Each of the two driven wheels of a small toy robot needs a tread that grips hard indoor floors and scrubs easily when the robot turns on the spot; with 50,000 robots a year that makes 100,000. The axle stands 48 mm above the floor, each wheel carries about 4.4 N, and its motor gives at most 0.3 N m. The tread goes on from the outer side over a rigid drum, whose seat is 90.8 mm across at the inner end and 90.1 at the outer end, 32.4 mm further on, with a 92 mm flange inside and an open end ring between radii 43.5 and 45.

A thermoplastic elastomer grips, moulds quickly and stretches, so the tyre needs neither glue nor screws. Its bore is moulded 2% smaller than the drum. With a modulus of about 5 MPa and 3 mm of rubber, that presses on the seat with some 60 N in all. At a friction of 0.5 and a radius of 45 mm it holds about 1.3 N m, four times what the motor can give.

A lip 1.6 mm thick hooks over the drum's end ring and stops the tyre from creeping inward.

The tread is 34 mm wide and crowned, from 48 mm radius in the middle to 46.2 at the edges; stretching adds 0.8. On a hard floor only a narrow band touches, which keeps the scrub low in a turn.

A channel 7.5 wide runs round the crown and widens round twelve studs of 9.5 mm. It is only 0.5 deep, so the soft part strips from a mould that parts round the crown, without slides.

The part in build123d (millimetres):

```python
"""Tyre."""

import math
from build123d import *

FINE_DRAFT = 0.6  # ribs, bosses, bores and notches
WHEEL_R = 48
WHEEL_WIDTH = 34
SHOULDER_R, TYRE_LIP_R, TYRE_LIP = 46.2, 43.4, 1.6
CHANNEL_WIDTH, CHANNEL_DEPTH, STUDS, STUD_D, STUD_RING_D = 7.5, 0.5, 12, 9.5, 15
DRUM_R = 45.4
DRUM_TAPER = 0.35
TYRE_STRETCH = 0.02  # it is moulded that much smaller than the drum, and pulled on from outside


def outline(corners, plane=Plane.XY, inset=0):
    """A sketch through corners (u, v) or (u, v, radius), drawn in by inset."""
    with BuildSketch(plane) as sketch:
        Polygon(*[corner[:2] for corner in corners], align=None)
        for u, v, *radius in corners:
            if radius:
                fillet(sketch.vertices().sort_by_distance((u, v, 0))[0], radius[0])
        if inset:
            offset(amount=-inset, kind=Kind.INTERSECTION)
    return sketch.sketch


def pin(start, way, d, length, draft=FINE_DRAFT, lead=0):
    """A round pin, boss or bore of diameter d at start, narrowing by draft; lead is the chamfer at its far end."""
    r, end = d / 2, d / 2 - length * math.tan(math.radians(draft))
    tip = [(end + lead * math.tan(math.radians(draft)), length - lead), (end - lead, length)] if lead else [(end, length)]
    return turned([(0, 0), (r, 0), *tip, (0, length)]).moved(Location(Plane(start, z_dir=way)))


def turned(corners, angle=360):
    """The outline (r, z, corner radius) revolved about z."""
    with BuildPart() as part:
        revolve(outline(corners, Plane.XZ), Axis.Z, angle)
    return part.part


def cut(*tools):
    add(list(tools), mode=Mode.SUBTRACT)


def tread_arc(drop=0):
    edge = WHEEL_WIDTH / 2
    return (SHOULDER_R - drop, -edge), (WHEEL_R - drop, 0), (SHOULDER_R - drop, edge)


half, inner, bore = WHEEL_WIDTH / 2, WHEEL_WIDTH / 2 - TYRE_LIP, DRUM_R * (1 - TYRE_STRETCH)
with BuildPart() as tyre:
    with BuildSketch(Plane.XZ) as section:
        with BuildLine():
            ThreePointArc(*tread_arc())
            Polyline(tread_arc()[2], (TYRE_LIP_R, half), (TYRE_LIP_R, inner), (bore - DRUM_TAPER, inner), (bore, -half), tread_arc()[0])
        make_face()
        for corner, radius in zip(section.vertices().group_by(Axis.X)[-1].sort_by(Axis.Y), (0.6, 1.5)):
            fillet(section.vertices().sort_by_distance(corner)[0], radius)
    revolve(axis=Axis.Z)
    with BuildPart(mode=Mode.SUBTRACT):
        # a shallow channel that widens round each stud
        Cylinder(WHEEL_R + 1, CHANNEL_WIDTH)
        spokes = [Vector(1, 0, 0).rotate(Axis.Z, 360 * k / STUDS) for k in range(STUDS)]
        add([pin(way * (WHEEL_R - 3), way, STUD_RING_D, 5, 0) for way in spokes])
        cut(*[pin(way * (WHEEL_R - 3), way, STUD_D, 5, 0) for way in spokes])
        with BuildSketch(Plane.XZ):
            with BuildLine():
                ThreePointArc(*tread_arc(CHANNEL_DEPTH))
                Polyline(tread_arc(CHANNEL_DEPTH)[2], (0, half), (0, -half), tread_arc(CHANNEL_DEPTH)[0])
            make_face()
        revolve(axis=Axis.Z, mode=Mode.SUBTRACT)

result = tyre.part
```
